Design the link between the roll and pitch drives at a walking robot's hip. Datum: where the two axes cross; x outboard along pitch, y rearward along roll.

- Roll output, face at y −77.1: pilot 60, standing 2.9 mm proud inside a bearing ring that your part must press on (60 to 68 across); six M5 threads on a 35 circle, the first at 30° from x; two 5 mm dowels on radius 21 at ±60° from x, standing out to y −72.
- Pitch drive, inboard: mounting face at x −28, pilot 85 e8 and 8 long, eight M4 threads on a 95 circle, flange 106 across.
- The thigh turns at x −19. Its 12 mm stop sleeve, on radius 61 about the pitch axis, swings 69° each way from straight behind and must be stopped 2° later.
- Fixed stops for roll lie on radius 56, just behind y −77. They expect a lug 18 wide pointing outboard.

Each drive gives 80 N m; the foot pushes up with 570 N. Stiffness matters. 100 a year, outdoors.

Two faces at right angles, close to two drums, call for an L milled from one block of 7075; a bolted joint in the corner would cost stiffness.

The front pad is 10 mm thick. A rim 66 mm across and 3 mm high meets the bearing ring 0.1 mm before the pad meets the pilot, so it presses on the ring, and its 60.03 mm bore alone centres the bracket. The dowels sit in radial slots, so they take torque without fighting the pilot: 80/(2 × 0.021) = 1.9 kN each, or 76 MPa over 5 × 5 mm.

The arm is 8 mm thick, from x −28 to −20. It fits the pitch pilot's length and clears the thigh by 1 mm, so the M4 heads are sunk.

With the foot under the pitch axis, its 570 N acts 77 mm behind the roll output's face, a moment of 44 N m. With the foot further back, the pitch drive's 80 N m comes on top: 124 N m, or 21 MPa in the arm's 8 × 66 mm root. The roll drive's 80 N m twists that root harder: 3 × 80/(0.066 × 0.008²) = 57 MPa in shear, the ribs left out. Together that is about 100 MPa, under a quarter of 7075's yield. Two ribs, 6 mm high, brace the arm on its inboard side, beyond the 106 mm flange.

The arm's shoulders, at 76.6° either side of straight behind, stop the thigh. The roll lug reaches 59 mm.

CAD program (CadQuery, mm):

```python
"""Hip bracket."""

import math
import cadquery as cq

PITCH_RANGE = (-28, 110)
CLEAR = {2.5: 2.9, 3: 3.4, 4: 4.5, 5: 5.5}
COUNTERBORE = {3: 6, 4: 8, 5: 9.5}
LEAD = 0.5
SLIP = 0.03
HIP_STOP_SLEEVE = (12, 9)
STOP_BEYOND = 2
NOSE_D, NOSE_Z, MOUNT_Z = 85, 1, 9  # the H8/e8 pilot
MOUNT_R = 47.5
MOUNT_COUNT = 8
OUTPUT_R, DOWEL_R, DOWEL_D, DOWEL_ANGLES = 17.5, 21, 5, (60, -60)  # six M5 and two dowels
DOWEL_SLOT, DOWEL_SLOT_DEPTH = 1.5, 6  # in a link, each dowel has this much radial room
CROSS_ROLLER = (60, 76, 8)
CROSS_Z = 3
HUB_R = 33
ROLL_FACE_Y, BRACKET_PAD, BRACKET_R, LINK_T = -77, 10, 54, MOUNT_Z - NOSE_Z
ROLL_LUG = (59, 18)
PITCH_STOP_R = 61
PITCH_LUG_R = 67
RIB_H, RIB_ROOT, RIB_TIP, RIB_FILLET = 6, 14, 3, 8.5  # two ribs brace the arm beside the pitch actuator's flange
THIGH_HALF = 19


def polar(r, angle):
    return (r * math.cos(math.radians(angle)), r * math.sin(math.radians(angle)))


HOLLOW_D = 22
MOUNT_SUNK = 4.2
BRACKET_FACE_X, PAD_BACK_Y = -THIGH_HALF - MOUNT_Z, ROLL_FACE_Y + BRACKET_PAD


def stop_angle(r, half_width=0):
    """From a lug's middle line at the end of the range to the axis of its stop pin."""
    return STOP_BEYOND + math.degrees(math.asin((HIP_STOP_SLEEVE[0] / 2 + half_width) / r))


PITCH_LUG_ANGLE = (PITCH_RANGE[1] - PITCH_RANGE[0]) / 2 + stop_angle(PITCH_STOP_R)

lug = polar(PITCH_LUG_R, PITCH_LUG_ANGLE + 8)

# The pad that bolts to the roll actuator's output, with its stop lug
pad = (
    cq.Workplane("XZ", origin=(0, PAD_BACK_Y, 0))
    .moveTo(0, HUB_R)
    .lineTo(-HUB_R - 1, HUB_R)
    .lineTo(-HUB_R - 1, -HUB_R)
    .lineTo(0, -HUB_R)
    .threePointArc((HUB_R, 0), (0, HUB_R))
    .close()
    .extrude(BRACKET_PAD)
    .moveTo(ROLL_LUG[0] / 2, 0)
    .rect(*ROLL_LUG)
    .extrude(BRACKET_PAD)
    .edges("|Y")
    .filter(lambda e: 0 < e.Center().x < HUB_R and abs(abs(e.Center().z) - ROLL_LUG[1] / 2) < 0.01)
    .fillet(HIP_STOP_SLEEVE[0] / 2)
)

# The pilot alone centres the link; the dowels clock it and bear on the slots' flanks.
pad = (
    pad.faces("<Y")
    .workplane(origin=(0, 0, 0))
    .tag("output")
    .hole(HOLLOW_D)
    .workplaneFromTagged("output")
    .polarArray(OUTPUT_R, 30, 360, 6)
    .hole(CLEAR[5], BRACKET_PAD)
    .workplaneFromTagged("output")
    .polarArray(DOWEL_R, DOWEL_ANGLES[0], DOWEL_ANGLES[1] - DOWEL_ANGLES[0], 2)
    .slot2D(DOWEL_D + SLIP + DOWEL_SLOT, DOWEL_D + SLIP)
    .cutBlind(-DOWEL_SLOT_DEPTH)
)

# A pilot whose rim also holds the bearing's inner ring
pilot_d = CROSS_ROLLER[0] + SLIP
rim = (
    cq.Workplane("XZ", origin=(0, ROLL_FACE_Y, 0))
    .circle(HUB_R)
    .extrude(CROSS_Z)
    .faces("<Y")
    .workplane(origin=(0, 0, 0))
    .cskHole(pilot_d, pilot_d + 2 * LEAD, 90)
)

# The arm that carries the pitch actuator's body
half = [(0, 0), polar(PITCH_LUG_R, PITCH_LUG_ANGLE), lug, (PAD_BACK_Y, HUB_R)]
arm = (
    cq.Workplane("YZ", origin=(BRACKET_FACE_X, 0, 0))
    .circle(BRACKET_R)
    .extrude(LINK_T)
    .polyline(half + [(y, -z) for y, z in half[:0:-1]])
    .close()
    .extrude(LINK_T)
    .edges("|X")
    .filter(lambda e: abs(math.hypot(e.Center().y, e.Center().z) - BRACKET_R) < 0.01 and abs(e.Center().z) > 1)
    .fillet(HIP_STOP_SLEEVE[0] / 2)
)

# A pilot bore and eight M4, sunk from the far side
arm = (
    arm.faces("<X")
    .workplane(origin=(0, 0, 0))
    .cskHole(NOSE_D, NOSE_D + 2 * LEAD, 90)
    .faces(">X")
    .workplane(origin=(0, 0, 0))
    .polarArray(MOUNT_R, 0, 360, MOUNT_COUNT)
    .cboreHole(CLEAR[4], COUNTERBORE[4], MOUNT_SUNK, LINK_T)
)

half = [(ROLL_FACE_Y, HUB_R), (PAD_BACK_Y, HUB_R), lug, (lug[0], lug[1] - RIB_TIP), (PAD_BACK_Y, HUB_R - RIB_ROOT)]
ribs = (
    cq.Workplane("YZ", origin=(BRACKET_FACE_X, 0, 0))
    .polyline(half + [(y, -z) for y, z in half[::-1]])
    .close()
    .extrude(-RIB_H)
    .edges("|X")
    .filter(lambda e: abs(e.Center().z) < HUB_R - 1)
    .fillet(RIB_FILLET)
    .moveTo(0, 0)
    .circle(BRACKET_R)
    .cutBlind(-RIB_H)
)

result = pad.union(rim).union(arm).union(ribs)
```
